This is the left wall of a deep bathroom drawer on concealed runners. Datum: the drawer's rear end, the underside of its floor board and this wall's inner face.

- Floor board: 12 mm thick; its edge reaches 6 mm into this wall, along its whole length.
- Inner front: 16 thick, 384 to 400 forward, with 8 mm dowels at 392 forward and 36, 68, 132, 196 and 228 up.
- Back: 16 thick, 0 to 16 forward, with 8 mm dowels at 8 forward, 36 and 132 up.
- All dowels stand 11 mm out of those boards.
- Room: 19 mm outward, to the runner's plate; 24 mm below datum, to its base; 283 mm above, to a cabinet fitting.
- The handle is 383 up. A 200 N tug on it is shared by the two side walls.
- Tall bottles must not topple out. Moist air. 3,000 a year.

A tug at the handle tries to peel the front off the top of this wall. Its share is 100 N, acting 251 mm above the middle of the five front dowels. The top dowel then sees 100 / 5 + 100 × 251 × 96 / 26,624 = 110 N, little for a glued 8 mm dowel.

I make the wall of 16 mm melamine-faced MDF, which leaves 3 mm to the runner's plate. It is 400 mm long and rises to 252 mm, high enough to steady tall bottles and still clear of the fitting above.

The lower edge drops 12 mm below the floor board. That gives the floor's groove a lower lip 11.5 mm thick, and keeps 12 mm from the runner's base. The groove is 12.5 mm high and 6.5 mm deep, 0.5 mm more than the floor needs in height and in depth.

Groove and seven dowel holes, 12 mm deep, are all on the inner face, so the router does them in one clamping.

The model, in FreeCAD:

```python
"""Drawer left side."""

import FreeCAD as App
import Part
from FreeCAD import Vector

board = 16
groove_depth = 6.5
groove_play = 0.5
dowel_d = 8
dowel_in_face = 11
box_d = 400
box_top = 252
box_skirt = 12
floor_t = 12
front_dowel_zs = (36, 68, 132, 196, 228)
back_dowel_zs = (36, 132)
box_dowels = [(board / 2 - box_d, z) for z in front_dowel_zs] + [(-board / 2, z) for z in back_dowel_zs]

groove = Part.makeBox(
    groove_depth, box_d, floor_t + groove_play, Vector(-groove_depth, -box_d, -groove_play)
)

dowel_holes = [
    Part.makeCylinder(dowel_d / 2, dowel_in_face + 1, Vector(0, y, z), Vector(-1, 0, 0))
    for y, z in box_dowels
]

panel = Part.makeBox(board, box_d, box_top + box_skirt, Vector(-board, -box_d, -box_skirt))
panel = panel.cut([groove] + dowel_holes)

result = panel
Part.show(result)
```
